Nine pivots in the planting linkage each turn on two ball bearings, clamped by one M8 x 45 cap screw. You are designing the piece between the screw's head and the outer bearing.

The head is 13 mm across. The bearing's inner ring has a 12 mm bore, a 17.1 mm shoulder and 0.3 mm chamfers. The outer ring, which turns, begins at 17.7 mm. A sleeve inside the bore ends 0.3 mm below the ring's face, so it must not take the clamping force.

From the ring's face to the tapped plate is 33 mm, and the plate is 8 mm thick. The screw should use the whole thread without standing out behind. Clamping force is 15 kN. The pivots work in dust and mud at 50 strokes a minute. We need 4,500 a year.

The screw's head barely overlaps the ring's bore, so this washer has to carry 15 kN outward from the head to the ring.

An outside diameter of 16 mm stays on the inner ring's shoulder and clear of the turning outer ring. Less the chamfers, the contact runs from 12.6 to 15.4 mm, which is 62 mm². The pressure is 15,000 / 62 = 240 MPa. Mild steel would yield and the screw would lose its tension, so the washer is 42CrMo4.

The thickness follows from the screw: 45 - 33 - 4 leaves 8 mm, exactly the plate's thread. At 4 mm the shear round the bore's edge is only about 95 MPa, but it is bending that would dish the washer. The head's flat face bears from the hole's chamfer at 9.3 mm out to at least 12.3 mm. So it presses at a mean diameter of about 10.8 mm and the ring supports at 14 mm, a lever of 1.6 mm. That makes a ring moment of 15,000 x 1.6 / 2π = 3,800 N mm, and about 520 MPa at the edge of the washer's hole. Quenched and tempered 42CrMo4 yields at 750 MPa or more, so it spans the open bore without dishing; soft bar might not.

It is turned and drilled from quenched and tempered bar, with an 8.1 mm hole, 0.3 mm chamfers outside and 0.6 mm chamfers in the hole, then blackened.

The hole's chamfers are the larger ones because the fillet under the screw's head can reach 9.2 mm. Chamfers of 0.3 mm would open the hole to only 8.7 mm, and the head would then ride on the hole's edge instead of lying flat. At 0.6 mm they open it to 9.3 mm. Both ends are alike, so the washer fits either way round.

The part in build123d (millimetres):

```python
"""Link washer."""

import math
from build123d import *

def route(points, radii, closed=False):
    """Straights and bends through points; radii is one bend radius, or one for each point."""
    points = [Vector(p) for p in points]
    radii = radii if isinstance(radii, (list, tuple)) else [radii] * len(points)
    corners = []
    for k, (p, r) in enumerate(zip(points, radii)):
        if not r or not closed and k in (0, len(points) - 1):
            corners.append([p])
            continue
        a, b = (points[k - 1] - p).normalized(), (points[(k + 1) % len(points)] - p).normalized()
        half = math.radians(a.get_angle(b)) / 2
        corners.append([p + a * (r / math.tan(half)), p + (a + b).normalized() * (r / math.sin(half) - r), p + b * (r / math.tan(half))])
    edges = []
    for k, corner in enumerate(corners):
        edges += [Edge.make_three_point_arc(*corner)] if len(corner) == 3 else []
        after = corners[(k + 1) % len(corners)][0]
        if (closed or k + 1 < len(corners)) and (after - corner[-1]).length > 1e-6:
            edges.append(Edge.make_line(corner[-1], after))
    return edges


def outline(*corners):
    """The face inside corners (x, y) or (x, y, radius)."""
    return Face(Wire(route([c[:2] for c in corners], [c[2] if len(c) > 2 else 0 for c in corners], closed=True)))


def stepped(profile, edge, inside=False):
    """The (radius, z) line of a turned profile, with its outside corners chamfered."""
    starts, steps, line = [profile[0], *(z for _, z in profile[1:])], profile[1:], []
    for k, (d, z1) in enumerate(steps):
        beside = [steps[j][0] if 0 <= j < len(steps) else None for j in (k - 1, k + 1)]
        cut = [0 if not d else edge if n is None else min(edge, abs(n - d) / 4) if (n > d) == inside else 0 for n in beside]
        sign = 1 if inside else -1
        ends = [(d / 2 + sign * cut[0], starts[k]), (d / 2, starts[k] + cut[0]), (d / 2, z1 - cut[1]), (d / 2 + sign * cut[1], z1)]
        line += [p for j, p in enumerate(ends) if j == 0 or p != ends[j - 1]]
    return line


ADD = Mode.ADD


def spin(*section, mode=ADD):
    """A body of revolution about Z, from a face or from corners (r, z) and (r, z, radius)."""
    revolve(Plane.XZ * (section[0] if len(section) == 1 else outline(*section)), Axis.Z, mode=mode)


def turn(outer, inner=None, edge=0.5, mode=ADD, hole_edge=None):
    bore = stepped(inner, hole_edge or edge, True) if inner else [(0, outer[0]), (0, outer[-1][1])]
    spin(*stepped(outer, edge), *bore[::-1], mode=mode)


def turned(outer, inner=None, edge=0.5, hole_edge=None):
    with BuildPart() as part:
        turn(outer, inner, edge, hole_edge=hole_edge)
    return part.part


LINK_WASHER = ((0, (16, 4)), (0, (8.1, 4)))
HOLE_EDGE = 0.6  # clears the fillet under the screw's head, which can reach 9.2

result = turned(*LINK_WASHER, 0.3, HOLE_EDGE)
```
